The toy robot's waist looks bare under its chest. We want a dark belt with a buckle shape across the front, as trim only.

Take x forward, y from the centreline and z as height. The waist's front is upright and bowed: x = 27.5 at y = 0, 26.3 at y = ±11 and 22 at y = ±23. Its wall is 2 mm thick and has two 2.5 mm holes, drawn along x, at y = ±15, z = 179.8. The waist's underside is at z = 169.5 at its rear seam and rises with the draft to 170 at the front; the belt may hang down to z = 168.5. Above, the chest juts out from z = 184.6 at the centre, rising to 185.8 at y = ±23.

It carries no load, but children will pick at its edges. Indoor use. 60,000 a year.

A belt that children pick at should lie close and offer little edge. It follows the waist's curve with a 0.05 mm gap for cement and stands 1.3 mm off the surface.

ABS cements well to an ABS body, and at this volume a mould gives curve, outline and pegs in one shot. The mould parts along the curve and opens forward, so the pegs also point along x.

The band is 46 mm wide. Its upper edge rises toward the ends, as the chest's edge does, and stays below it. In the middle a 17.4 mm wide tab runs down to z = 169, a millimetre past the waist's lower edge at the front, and makes the buckle.

Two 2.4 mm pegs enter the 2.5 mm holes. They place the band and stop it from turning while the cement sets.

CAD program (build123d, mm):

```python
"""Waist band."""

import math
from build123d import *

PEG = 2.4
FAR = 400
TORSO_BOTTOM = 169.5
WAIST_PLAN = [(27.5, 0), (26.3, 11), (22, 23), (16, 32), (9, 39)]
BELT = [(8.7, TORSO_BOTTOM - 0.5), (8.7, 176), (23, 177, 1), (23, 184.5), (0, 182.4, 100)]
BELT_PEGS = [(-15, 179.8), (15, 179.8)]


def spot(axis, u, v, w):
    """The point (u, v) of an outline that lies at w along the axis."""
    return Vector(*{"x": (w, u, v), "y": (u, w, v), "z": (u, v, w)}[axis])


def corners(points):
    return [(Vector(p[0], p[1]), p[2] if len(p) > 2 else 0) for p in points]


def both(half):
    """An outline that is symmetric about u = 0, from one of its halves."""
    return [*half, *[(-p[0], *p[1:]) for p in half[::-1] if p[0]]]


def slope(angle):
    return math.tan(math.radians(angle))


def inset(points, by):
    """The outline moved inward by one distance, or by one for each edge."""
    c, n = corners(points), len(points)
    by = by if isinstance(by, (list, tuple)) else [by] * n
    hand = math.copysign(1, sum(c[k - 1][0].cross(c[k][0]).Z for k in range(n)))
    out = []
    for k, (p, radius) in enumerate(c):
        a, b = (p - c[k - 1][0]).normalized(), (c[(k + 1) % n][0] - p).normalized()
        turn = a.cross(b).Z * hand
        move = (b * by[k - 1] - a * by[k]) / turn if abs(turn) > 1e-6 else Vector(-a.Y, a.X) * hand * by[k]
        out.append((p.X + move.X, p.Y + move.Y, radius and max(radius - math.copysign(1, turn) * min(by[k - 1], by[k]), 0.4)))
    return out


def outline(axis, points, w):
    """Lines and corner arcs; an arc that would overrun its edge is made smaller."""
    c, n = corners(points), len(points)
    sides = [c[(k + 1) % n][0] - c[k][0] for k in range(n)]
    halves = [math.radians(sides[k - 1].get_angle(sides[k])) / 2 for k in range(n)]
    runs = [c[k][1] * math.tan(halves[k]) for k in range(n)]
    room = [min(1, 0.96 * sides[k].length / (runs[k] + runs[(k + 1) % n] + 1e-9)) for k in range(n)]
    place, arcs = lambda p: spot(axis, p.X, p.Y, w), []
    for k, (p, _) in enumerate(c):
        run, a, b = runs[k] * min(room[k - 1], room[k]), sides[k - 1].normalized(), sides[k].normalized()
        bulge = (b - a).normalized() * run * math.tan(halves[k] / 2) if run > 1e-6 else Vector()
        arcs.append([place(q) for q in (p - a * run, p + bulge, p + b * run)])
    edges = []
    for arc, following in zip(arcs, arcs[1:] + arcs[:1]):
        if (arc[0] - arc[2]).length > 1e-6:
            edges.append(Edge.make_three_point_arc(*arc))
        edges.append(Edge.make_line(arc[2], following[0]))
    return Wire(edges)


def block(axis, *levels):
    """A loft with straight sides through (w, outline) levels."""
    return Solid.make_loft([outline(axis, points, w) for w, points in levels], ruled=True)


def prism(axis, points, w0=-FAR, w1=FAR, draft=0):
    """An extrusion from w0 to w1 that narrows by its draft."""
    if draft:
        return block(axis, (w0, points), (w1, inset(points, abs(w1 - w0) * slope(draft))))
    return Solid.extrude(Face(outline(axis, points, w0)), spot(axis, 0, 0, w1 - w0))


def rod(axis, at, d, w0, w1, draft=0):
    """A round feature of diameter d at w0 that widens toward w1 by its draft."""
    plane = Plane(spot(axis, at[0], at[1], w0), x_dir=spot(axis, 0.6, 0.8, 0), z_dir=spot(axis, 0, 0, w1 - w0))
    if draft:
        return Solid.make_cone(d / 2, d / 2 + abs(w1 - w0) * slope(draft), abs(w1 - w0), plane)
    return Solid.make_cylinder(d / 2, abs(w1 - w0), plane)


def within(features, room):
    """Features cut off where they leave the room."""
    return [solid for feature in features for solid in (feature & room).solids()]


def bowed(half, back, t):
    """A plan whose front is a curve through (x, y) points, mirrored about y = 0 and set back, t under the skin."""
    front = [(x - back, -y) for x, y in half[:0:-1]] + [(x - back, y) for x, y in half]
    return inset([*front, (-12, half[-1][1] + 3), (-12, -half[-1][1] - 3)], t)


def bow(plan, z):
    points = [Vector(x, y, z) for x, y, _ in plan]
    ends = [points[-3], points[-2], points[-1], points[0]]
    return Wire([Edge.make_spline(points[:-2], parameters=list(range(len(points) - 2))), *(Edge.make_line(a, b) for a, b in zip(ends, ends[1:]))])


def waist_curve(t=0):
    return Solid.extrude(Face(bow(bowed(WAIST_PLAN, 0, t), TORSO_BOTTOM - 3)), (0, 0, 30))


with BuildPart() as part:
    add(Pos(1.3, 0, 0) * waist_curve() & prism("x", both(BELT), 10, 40))
    add(Pos(0.05, 0, 0) * waist_curve(), mode=Mode.SUBTRACT)
    add(within([rod("x", at, PEG, 23, 30) for at in BELT_PEGS], Pos(0.6, 0, 0) * waist_curve()))

result = part.part
```
